Fan cowl for the end of a hoist motor. It draws air in at the end and leads it back along the frame's fins. It comes off whenever the brake is set. Stations run from the motor's mounting face.

- Frame: 117 mm barrel radius; most fins slope down and end at 186 mm
- Four turned bosses, 138.2 mm radius, 191 to 205 mm, tapped M6 at 198 mm; they lie 27 degrees above and below the horizontal on both sides
- Fan: blade tips at 109 mm radius, reaching 305 mm
- Screw heads on a 46 mm circle at the shaft's end reach 317 mm; fan and heads move out another 1.5 mm in running
- In front, a switch box stands 143 mm from the axis, as far as 200 mm
- Fingers must not reach the fan
- Workshop dust and knocks
- 2000 a year; tooling must pay back within two years

A drawing tool, its payback still to be costed, gives a seamless cup of 1.5 mm DC01. The cup is 280 mm across and 155 mm deep. Its blank is at most sqrt(280² + 4 x 280 x 155) = 502 mm, 1.79 times the cup's diameter, which deep-drawing steel stands in one stroke. The large 56 mm corner eases the draw and still clears the blades.

The inside radius of 138.5 mm slips over the bosses with 0.3 mm to spare, and the outside stays 3 mm from the switch box. The open end, at 182 mm, overlaps most fins' tails, so the air leaves along them.

The end wall's middle is sunk by 2.5 mm, which stiffens the flat sheet. Its inner face is at 333 mm, 14.5 mm beyond the screw heads in running.

Air enters through 128 square holes of 8 mm, together about 81 cm². A finger does not pass them, but its tip enters, and the innermost holes lie right over the screw heads. ISO 13857 asks for 15 mm behind a square hole of 8 mm. This sets the end wall at 337 mm: in running the heads turn 16 mm behind the outer face of the sunk middle, and the blades 28 mm. A wall at 325 mm would still clear the heads, but leave a fingertip only 4 mm from them.

The part in FreeCAD (millimetres):

```python
"""Hoist cowl."""

import math
import FreeCAD as App
import Part
from FreeCAD import Vector

CLEARANCE = {4: 4.5, 5: 5.5, 6: 6.6, 8: 9}
AXIS = Vector(0, 0, 1)

# The end wall keeps fingertips off the screw heads at the shaft's end
cowl, cowl_r, cowl_corner, cowl_t, cowl_screw = (182, 337), 140, 56, 1.5, (6, 198)
cowl_angles = (27, 153, 207, 333)
grille = (8, 11, 71)
GRILLE_TURN, GRILLE_SINK, GRILLE_CORNER, GRILLE_CENTRE_D = 33, 2.5, 1, 6


def cowl_screws():
    d, start, end = CLEARANCE[cowl_screw[0]], -2 * cowl_t, 1
    holes = []
    for angle in cowl_angles:
        a = math.radians(angle)
        outward = Vector(math.cos(a), math.sin(a), 0)
        base = outward * (cowl_r + start) + Vector(0, 0, cowl_screw[1])
        holes.append(Part.makeCylinder(d / 2, end - start, base, outward))
    return holes


def half_section(*corners):
    """Radii and stations of a piece that is round about z; a third number rounds that corner."""
    points = [Vector(corner[0], 0, corner[1]) for corner in corners]
    bends = []
    for i, corner in enumerate(corners):
        p = points[i]
        if len(corner) < 3:
            bends.append((p, None, p))
            continue
        radius = corner[2]
        u = (points[i - 1] - p).normalize()
        v = (points[(i + 1) % len(points)] - p).normalize()
        half = u.getAngle(v) / 2
        reach = radius / math.tan(half)
        middle = p + (u + v).normalize() * (radius / math.sin(half) - radius)
        bends.append((p + u * reach, middle, p + v * reach))
    edges = []
    for i, (first, middle, last) in enumerate(bends):
        edges.append(Part.LineSegment(bends[i - 1][2], first).toShape())
        if middle is not None:
            edges.append(Part.Arc(first, middle, last).toShape())
    return Part.Face(Part.Wire(edges))


def lean(length, angle):
    return abs(length) * math.tan(math.radians(angle))


def cowl_form(inset, start):
    """The cup with the sunk field of its grille, so far under the outer face."""
    r, end, rim = cowl_r - inset, cowl[1] - inset, cowl_r - cowl_corner - 2 + lean(inset, 22.5)
    section = half_section((0, start), (r, start), (r, end, cowl_corner - inset), (rim, end, 4 - inset),
                           (rim - GRILLE_SINK, end - GRILLE_SINK, 2.5 + inset), (0, end - GRILLE_SINK))
    return section.revolve(Vector(0, 0, 0), AXIS, 360)


def cowl_grille(start, end):
    """Square holes on a diagonal grid, round a closed field with a hole in its middle."""
    hole, pitch, reach = grille
    rows = range(-int(reach / pitch), int(reach / pitch) + 1)
    square = Part.makeBox(hole, hole, end - start, Vector(-hole / 2, -hole / 2, start))
    upright = [e for e in square.Edges if e.BoundBox.ZLength > (end - start) / 2]
    square = square.makeFillet(GRILLE_CORNER, upright)
    holes = [square.translated(Vector(i * pitch, j * pitch, 0)).rotated(Vector(0, 0, 0), AXIS, GRILLE_TURN)
             for i in rows for j in rows
             if math.hypot(i, j) * pitch <= reach and max(abs(i), abs(j)) > 1]
    holes.append(Part.makeCylinder(GRILLE_CENTRE_D / 2, end - start, Vector(0, 0, start)))
    return holes


part = cowl_form(0, cowl[0]).cut(cowl_form(cowl_t, cowl[0]))
part = part.cut(cowl_screws())
part = part.cut(cowl_grille(cowl[1] - GRILLE_SINK - 2 * cowl_t, cowl[1]))

result = part
Part.show(result)
```
